- Holds a small Hall sensor beside a turning ring magnet, so that a controller can read a hinge's angle.
- Datum: hinge axis at x = y = 0; z = 0 on the underside of a fixed plate.
- Mounting: a tab bent down from the plate, front face at y = 10, from x = -26 to -10 and down to z = -9. The bend has a 2 mm inside radius. A 2.7 mm hole at x = -22.25, z = -5.5 takes a 2.2 mm tapping screw from behind.
- Sensor: 1.5 x 4 x 3.2 mm, centred at (-14, 5, -6.5), facing +x. Its legs bend back toward -x at z = -9.
- Magnet: 20 mm across, from z = -7 to -4.
- Above the magnet turns an ear, from z = -4 to -2, that sweeps out to a radius of 16.4 mm.
- The sensor must not shift or turn. Indoors; 60 a year.

The sensor belongs under the sweeping ear, but the screw is outside it, so the holder is an L. A post 7.5 mm wide stands at the tab's far end, 2 mm clear of the ear's sweep, and rises to the plate's underside. With one screw only, that contact is what keeps it from turning. A low nose reaches in toward the magnet. Its top is at z = -4.8, 0.8 mm under the ear, and its end stays 2 mm from the magnet.

The sensor goes from below into a pocket with 0.3 mm of play and is potted there. The pocket is open at the top too, so nothing in it sets the sensor's height or holds the resin back. Before potting, stick tape over the nose's top, turn the holder over, set the sensor down on the tape and fill with thick epoxy. No resin may stand up into the 0.8 mm under the ear. A 1.2 mm wall stands between the sensor and the magnet. A slot along the bottom leads the legs out, and is filled too. A 2 mm chamfer at the top rear edge clears the tab's bend.

Narrow slots and a 1.8 mm pilot hole in so small a block suit sintered PA12. It needs no support, and a tapping screw holds in it.

The part in OpenSCAD (millimetres):

```openscad
// Sensor holder. Screwed to the tab, with its post against the fixed plate so that it can't turn; the sensor and its soldered legs are potted in. Origin on the hinge axis, at the plate's underside.

$fn = 96;
eps = 0.01;

SHEET = 2;
STOP_EDGE = 10;  // from the hinge axis to the tab's front face (along y), and to the tab's near end (along -x)
TAB_W = 16;
HALL_X = -14;
HALL_Y = 5;
HALL_T = 1.5;
HALL_W = 4;
LEG_Z = -9;
HOLDER_BOTTOM = -10;
HOLDER_NOSE = -4.8;  // its nose lies 0.8 under the ear's tail
HOLDER_POST = 7.5;  // its post lies 2 outside the ear's tail
HOLDER_WALL = 1.2;
HOLDER_PLAY = 0.3;
HOLDER_SCREW = [-STOP_EDGE - TAB_W + HOLDER_POST / 2, -5.5];  // x, z
PILOT_D = 1.8;

x0 = -STOP_EDGE - TAB_W;
face = HALL_X + HALL_T / 2;
slot_w = HALL_W + HOLDER_PLAY;
post = x0 + HOLDER_POST;
tip = face + HOLDER_WALL;
depth = STOP_EDGE - HALL_Y + slot_w / 2 + HOLDER_WALL;
corner_r = 0.5;  // between nose and post

// Places children on the upright plane at y, with x to the right and z up; they extrude towards -y.
module front(y = 0) {
    translate([0, y, 0]) rotate([90, 0, 0]) children();
}

module side() {
    polygon(concat(
        [[x0, HOLDER_BOTTOM], [tip, HOLDER_BOTTOM], [tip, HOLDER_NOSE]],
        [for (i = [0 : $fn / 4])
            let (a = 270 - i * 360 / $fn)
            [post + corner_r + corner_r * cos(a), HOLDER_NOSE + corner_r + corner_r * sin(a)]],
        [[post, 0], [x0, 0]]
    ));
}

module holder() {
    difference() {
        front(STOP_EDGE) linear_extrude(depth) side();

        // clears the tab's bend
        translate([x0 - eps, 0, 0]) rotate([90, 0, 90])
            linear_extrude(HOLDER_POST + 2 * eps)
                polygon([
                    [STOP_EDGE - SHEET - eps, eps],
                    [STOP_EDGE + eps, -SHEET - eps],
                    [STOP_EDGE + eps, eps]
                ]);

        // sensor
        translate([face - HALL_T - HOLDER_PLAY, HALL_Y - slot_w / 2, HOLDER_BOTTOM - eps])
            cube([HALL_T + HOLDER_PLAY, slot_w, -HOLDER_BOTTOM + eps]);

        // soldered legs
        translate([x0 - eps, HALL_Y - slot_w / 2, HOLDER_BOTTOM - eps])
            cube([face - x0 + eps, slot_w, 2 * (LEG_Z - HOLDER_BOTTOM) + eps]);

        // screw
        front(STOP_EDGE) translate([HOLDER_SCREW[0], HOLDER_SCREW[1], -eps])
            cylinder(d = PILOT_D, h = depth + 2 * eps);
    }
}

holder();
```
